At the minus end of a row of six AA cells in a toy robot, this contact presses the last cell forward and carries the whole battery current. It sits on a flat plastic end wall, on the cell's axis, where a rivet with a 3 mm shank and a 7 mm wide, 0.7 mm thick flange holds it and connects the lead. With a cell in place, the cell's flat end stands only 3.1 to 4.1 mm from the wall. The cells lie at 14.6 mm pitch, and the floor is 7.7 mm below the axis. The push should be 4 N or more, and the resistance about 0.1 ohm, since five similar contacts lie in series with it. Cells are changed often, in dry rooms. One per robot makes 20,000 a year.

A cylindrical coil with this many turns would go solid before the cell fits. I wind a cone instead: 4.5 turns rising 11.7 mm, each 0.7 mm smaller in radius than the one before. The 0.6 mm wire can then nest almost flat, and a cell squeezes the spring by 8 to 9 mm.

The rate works out at about 0.63 N/mm, or 5 N at 8 mm. It rises as the large turns settle on the wall, so I expect 7 to 10 N, to be tested.

The wire is carbon spring steel, nickel-plated. About 150 mm of it has 0.1 ohm, and stainless wire would have four times as much.

The wire starts in a small loop of 3.1 mm inner diameter, which the rivet clamps at the centre. It then swings out to a flat base turn 11.6 mm across, within the cell's pitch and above the floor. A flat last turn of 1.8 mm radius bears on the cell, so that no wire end digs in.

The model, in CadQuery:

```python
"""End spring. It stands on the cell's axis with z toward the cell; z = 0 is the middle of the base wire, so the wall is at z = -0.3."""

import cadquery as cq
from math import cos, radians, sin

WIRE, LOOP_R, COIL_R = 0.6, 1.85, (5.8, 5.5, 5.2)
COIL_PITCH, COIL_TURNS, COIL_CONE, COIL_START = 2.6, 4.5, 15, 150
TIP_R, TIP_ANGLE = 1.8, 240  # a flat last turn bears on the cell


def on_circle(radius, angle):
    return radius * cos(radians(angle)), radius * sin(radians(angle))


def on_tip(angle):
    return TIP_R * sin(radians(angle)), TIP_R * (cos(radians(angle)) - 1)


def conical_spring(lead_in):
    """A lead-in that ends at the right of the flat base coil, then that coil, the cone and its flat tip."""
    base = (
        lead_in
        .threePointArc(((COIL_R[0] - COIL_R[2]) / 2, -COIL_R[1]), (-COIL_R[2], 0))
        .threePointArc(on_circle(COIL_R[2], (180 + COIL_START) / 2), on_circle(COIL_R[2], COIL_START))
        .wire()
    )

    # pitch and height are measured along the slant of the cone
    slant = cos(radians(COIL_CONE))
    cone = cq.Wire.makeHelix(COIL_PITCH / slant, COIL_PITCH * COIL_TURNS / slant, COIL_R[2],
                             angle=-COIL_CONE, lefthand=True)
    cone = cone.rotate(cq.Vector(0, 0, 0), cq.Vector(0, 0, 1), COIL_START).Edges()[0]

    heading = cone.tangentAt(1)
    tip_plane = cq.Plane(origin=cone.endPoint(), xDir=cq.Vector(heading.x, heading.y, 0), normal=(0, 0, 1))
    tip = (
        cq.Workplane(tip_plane)
        .moveTo(*on_tip(TIP_ANGLE))
        .threePointArc(on_tip(TIP_ANGLE / 2), (0, 0))
        .val()
    )

    # the wire runs from the free end of the tip down to the lead-in
    wire = cq.Wire.assembleEdges([tip, cone] + base.edges().vals()[::-1])
    section = cq.Plane(origin=tip.startPoint(), xDir=(0, 0, 1), normal=tip.tangentAt(0))
    return cq.Workplane(section).circle(WIRE / 2).sweep(wire, transition="transformed")


tail = (
    cq.Workplane("XY")
    .moveTo(0, LOOP_R)
    .threePointArc(on_circle(LOOP_R, -45), (-LOOP_R, 0))
    .threePointArc(((COIL_R[0] - LOOP_R) / 2, (COIL_R[0] + LOOP_R) / 2), (COIL_R[0], 0))
)

result = conical_spring(tail)
```
